The front half of the black casing on a robot's arch, which joins two uprights above the trays. Staff hold the arch to push the robot, with up to 150 N.

Datum: the arch's middle plane; x from its centre, z up from the seam with the uprights' covers.
- Uprights' covers: outside at x ±223, 27 mm thick, 96 mm deep outside and 64 mm inside.
- Silver cap over the top: 2.5 mm wall, outside with corners at (±222, 61), rounded to 30 mm, and at (±124, 123), rounded to 12 mm. Its front edge lies 48 mm forward up to the shoulders, and leans back to 47.4 mm at the top.
- The cap's U-shaped lining for the screen: inside from (±114, 123) down to corners at (±84, 43), rounded to 28 mm; 3.5 mm thick.
- Crossbar: front face 28 mm forward. Screws of 3.5 mm come through it from behind at (±128, 91) and (±178, 65), 8.5 mm beyond the bar.
- Rear casing: meets at the middle plane.
- No screws visible in front. 2,000 a year.

With no screws allowed in front, the cover is pulled back from behind. Four bosses stand on the crossbar's face, with holes in which the screws form their own thread. For draft these taper from 2.9 mm at the mouth to 2.7 mm at the bottom. A hand's push goes through the bosses into the metal bar.

It is moulded in PC-ABS, tough enough for a part that people grip, with a wall of about 2.5 mm, up to 3 mm on the slope along the U. The front face slopes from 32 mm forward at the underside to 46 mm at the outer edge. This continues the uprights' section, 64 mm deep inside and wider outside, and gives draft. The flat at the edge lies 2 mm behind the silver cap's edge, and 1.4 mm at the top, so small errors don't show.

Along the U the slope would run out to a thin edge. I end it in a square lip of 1.5 mm, tucked behind the lining's front.

The legs stop 0.5 mm above the seam. The mould is fed there, and the trimmed gate has room in that gap. Cut square, the legs' ends would have no draft over their depth of 46 mm, and could drag in the mould. So they lean by 0.5°, which widens the gap to 0.9 mm at the front.

The model, in FreeCAD:

```python
"""Arch front cover. The seam with the uprights' covers lies at z = 741 here, the arch's middle plane at y = 0, and forward is -y."""

import math
import FreeCAD as App
import Part
from FreeCAD import Vector

DRAFT, SEAM = 1, 0.2  # usual draft in degrees; gap between covers
GATE_VESTIGE = 0.5  # the most that a trimmed gate stands proud
COVER_WALL, UPRIGHT_T, UPRIGHT_D, UPRIGHT_INNER_D = 2.5, 27, 96, 64
NECK_X = 223
SHOULDER_X = 222
PEAK_X = 124
KINKS = (129, 160, 663, 699)
ARCH_SEAM = 741
SHOULDER_Z = 802
ARCH_TOP = 864
SHOULDER_R, PEAK_R = 30, 12
ARCH_UNDERSIDE = ((NECK_X - UPRIGHT_T - 1, 779, 4), (122, 790, 40), (72, 771, 70))  # x, z, radius
RECESS_X, RECESS_FLOOR_X, RECESS_Z, RECESS_R, RECESS_WALL = 114, 84, 784, 28, 3.5
RECESS_LIP, RECESS_LIP_SUNK = 1.5, 2  # the front cover's bevel ends in a square lip, tucked under the silver lining
ARCH_SCREWS = [(s * x, z) for s in (-1, 1) for x, z in ((128, 832), (178, 806))]
BOSS_D = 7  # for thread-forming screws
CORE_D = 40
CROSSBAR_T = 8
CROSSBAR_Y = -CORE_D / 2


def outline(corners, y=0):
    """A closed outline through corners (x, z) or (x, z, radius), square to the y axis."""
    points = [Vector(c[0], y, c[1]) for c in corners]
    runs = []
    for before, point, after, corner in zip(points[-1:] + points, points, points[1:] + points[:1], corners):
        if len(corner) == 3:
            radius = corner[2]
            a, b = (before - point).normalize(), (after - point).normalize()
            half = a.getAngle(b) / 2
            reach = radius / math.tan(half)
            middle = (a + b).normalize() * (radius / math.sin(half) - radius)
            runs.append((point + a * reach, point + middle, point + b * reach))
        else:
            runs.append((point,))
    edges = []
    for run, following in zip(runs, runs[1:] + runs[:1]):
        if len(run) == 3:
            edges.append(Part.Arc(*run).toShape())
        edges.append(Part.LineSegment(run[-1], following[0]).toShape())
    return Part.Wire(edges)


def both_sides(corners):
    """The corners of the right half, followed by their mirror images."""
    return [*corners, *((-c[0], *c[1:]) for c in reversed(corners))]


def shifted(corners, distance):
    """An open run of corners, moved square to its left."""
    ways = [Vector(b[0] - a[0], b[1] - a[1], 0).normalize() for a, b in zip(corners, corners[1:])]
    moved = []
    for corner, a, b in zip(corners, ways[:1] + ways, ways + ways[-1:]):
        mitre = (a + b) * (distance / (1 + a.dot(b)))
        moved.append((corner[0] - mitre.y, corner[1] + mitre.x, *corner[2:]))
    return moved


def prism(wire, start, end):
    """An outline drawn out forward, from start to end."""
    face = Part.Face(wire)
    face.translate(Vector(0, -start, 0))
    return face.extrude(Vector(0, start - end, 0))


def above(z, tilt=0):
    """The space above height z, its floor rising toward the front by tilt degrees."""
    space = Part.makeBox(2 * NECK_X, 2 * UPRIGHT_D, ARCH_TOP - KINKS[3], Vector(-NECK_X, -UPRIGHT_D, 0))
    space.Placement = App.Placement(Vector(0, 0, z), App.Rotation(Vector(1, 0, 0), -tilt))
    return space


def peg(d, tip, root, x, z, draft=DRAFT / 2):
    """A drafted boss or core pin along y, d across at its tip."""
    root_r = d / 2 + abs(root - tip) * math.tan(math.radians(draft))
    (start, start_r), (end, end_r) = sorted([(tip, d / 2), (root, root_r)])
    cone = Part.makeCone(start_r, end_r, end - start)
    cone.Placement = App.Placement(Vector(x, -start, z), App.Rotation(Vector(1, 0, 0), 90))
    return cone


def arch_outline(depth):
    return outline(shifted(both_sides([(NECK_X, KINKS[3]), (SHOULDER_X, SHOULDER_Z, SHOULDER_R - depth), (PEAK_X, ARCH_TOP, PEAK_R - depth)]), depth))


def recess_outline(grow):
    """The U in which the screen sits."""
    return outline(shifted(both_sides([(RECESS_X + 3, ARCH_TOP + 8), (RECESS_FLOOR_X, RECESS_Z, RECESS_R + grow)]), grow))


def arch_opening(depth, radius=0):
    """The air under the arch's front half and before its bevelled face, grown by depth; radius rounds the crease between the two."""
    low, crease = KINKS[3], UPRIGHT_INNER_D / 2 - 0.7 * depth
    under = [(NECK_X - UPRIGHT_T, low), *ARCH_UNDERSIDE]
    edge = [(NECK_X, low), (SHOULDER_X, SHOULDER_Z, SHOULDER_R), (PEAK_X - 7, ARCH_TOP + 4, 6), (RECESS_FLOOR_X, RECESS_Z, RECESS_R)]
    sections = []
    for y, corners, grow in ((-1, under, depth - 0.4), (crease, under, depth), (UPRIGHT_D / 2 - 0.7 * depth, edge, depth)):
        sections.append(outline(shifted(both_sides(corners), -grow), -y))
    air = Part.makeLoft(sections, True, True)
    if radius:
        creases = [e for e in air.Edges if abs(e.CenterOfMass.y + crease) < 0.1 and e.CenterOfMass.z > low + depth]
        air = air.makeFillet(radius, creases)
    return air


ARCH_FACE = UPRIGHT_D / 2 - 2  # the flat of the black covers lies just behind the silver edge
ARCH_END = ARCH_SEAM + GATE_VESTIGE  # their legs are gated on the ends


def arch_room(depth):
    """What lies deeper than depth inside the arch's front half."""
    room = prism(arch_outline(1), 0, ARCH_FACE - depth).common(above(ARCH_SEAM - 10))
    return room.cut(arch_opening(depth, depth / 2))


def arch_half():
    half = prism(arch_outline(COVER_WALL + SEAM), SEAM / 2, ARCH_FACE)
    half = half.common(above(ARCH_END, DRAFT / 2))  # the legs' ends rise toward the front, for draft
    return half.cut([arch_opening(0), arch_room(COVER_WALL)])


def arch_pegs(d, tip, root):
    return Part.makeCompound([peg(d, tip, root, x, z) for x, z in ARCH_SCREWS])


tip = CROSSBAR_T - CROSSBAR_Y
cover = arch_half()
lip = prism(recess_outline(RECESS_WALL + SEAM + RECESS_LIP), UPRIGHT_INNER_D / 2, ARCH_FACE - RECESS_LIP_SUNK)
cover = cover.fuse(lip.common(arch_opening(COVER_WALL / 2))).removeSplitter()
cover = cover.cut(prism(recess_outline(RECESS_WALL + SEAM), UPRIGHT_INNER_D / 2, UPRIGHT_D))
cover = cover.fuse(arch_pegs(BOSS_D, tip, UPRIGHT_D / 2).common(arch_room(COVER_WALL / 2))).removeSplitter()
cover = cover.cut(arch_pegs(2.6, ARCH_FACE, tip).common(arch_room(COVER_WALL)))
cover.fix(1e-6, 1e-7, 1e-3)

result = cover
Part.show(result)
```
